Each of a survey drone's four lift motors stands on a seat above a 16 mm carbon boom, and this lower half draws the seat down onto the tube. From the boom's axis, the seat's underside is 0.4 mm up, its outline is 64 mm long and 35 mm wide with round ends, and it has M3 threads at x = ±12 and y = ±19, y running along the boom; the motor pulls upward with 21 N, the tube must not be crushed, and dew must not collect. Two hundred are needed a year.

Thrust lifts the seat, so the cap hangs under the boom and each of its four screws carries about 5 N. Clamping decides the shape. I sinter it in PA12 and tighten the M3 screws to only 0.2 N·m, about 330 N each; under a 6.9 mm flanged head that presses the nylon with 12 MPa.

The cap repeats the seat's outline and stops 0.4 mm below the boom's axis. The 0.8 mm gap between the halves makes sure that they grip the tube and not each other.

The bore is 16.2 mm. The middle is hollowed to a 1.4 mm wall, so the boom bears on two saddles at the ends, right between the screws. There the heads sit in 7.4 mm recesses under 3 mm of nylon.

A 10 mm radius rounds the underside for the airflow, and a 3 mm hole at the lowest point drains the hollow.

The model, in build123d:

```python
"""Motor clamp cap."""

from build123d import *

SIDES = (1, -1)  # right, left
M3_CLEAR = 3.4
FLANGE_ROOM = 7.4
SLEEVE_BORE = 16.2
MOUNT_L = 64
MOUNT_W = 35
MOUNT_GAP = 0.4
CAP_DEPTH = 13
MOUNT_SCREW_X, MOUNT_SCREW_Y, MOUNT_GRIP, MOUNT_WALL = 12, 19, 3, 1.4
CAP_ROUND = 10


def corners(width, length):
    return [(i * width / 2, j * length / 2) for j in SIDES for i in SIDES]


def rod(a, b, d):
    a, b = Vector(a), Vector(b)
    return Solid.make_cylinder(d / 2, (b - a).length, Plane(a, z_dir=b - a))


def block(x0, x1, y0, y1, z0, z1):
    return Solid.make_box(abs(x1 - x0), abs(y1 - y0), abs(z1 - z0), Plane((min(x0, x1), min(y0, y1), min(z0, z1))))


def cut(*solids):
    add(list(solids), mode=Mode.SUBTRACT)


def keep(solid):
    add(solid, mode=Mode.INTERSECT)


MOUNT_SCREWS = corners(2 * MOUNT_SCREW_X, 2 * MOUNT_SCREW_Y)

with BuildPart() as room:
    with BuildSketch():
        SlotOverall(MOUNT_L - 2 * MOUNT_WALL, MOUNT_W - 2 * MOUNT_WALL, rotation=90)
    extrude(amount=-CAP_DEPTH + MOUNT_WALL)
    fillet(room.faces().sort_by(Axis.Z)[0].edges(), CAP_ROUND - MOUNT_WALL)
    keep(block(-20, 20, -MOUNT_SCREW_Y + 4.5, MOUNT_SCREW_Y - 4.5, -20, 1))
with BuildPart() as cap:
    with BuildSketch(Plane.XY.offset(-MOUNT_GAP)):
        SlotOverall(MOUNT_L, MOUNT_W, rotation=90)
    extrude(amount=-CAP_DEPTH + MOUNT_GAP)
    fillet(cap.faces().sort_by(Axis.Z)[0].edges(), CAP_ROUND)
    cut(room.part, rod((0, -MOUNT_L, 0), (0, MOUNT_L, 0), SLEEVE_BORE))
    for x, y in MOUNT_SCREWS:
        cut(rod((x, y, 0), (x, y, -20), M3_CLEAR), rod((x, y, -MOUNT_GAP - MOUNT_GRIP), (x, y, -20), FLANGE_ROOM))
    with Locations((0, 0, -CAP_DEPTH)):
        Cylinder(1.5, 6, mode=Mode.SUBTRACT)  # drain

result = cap.part
```
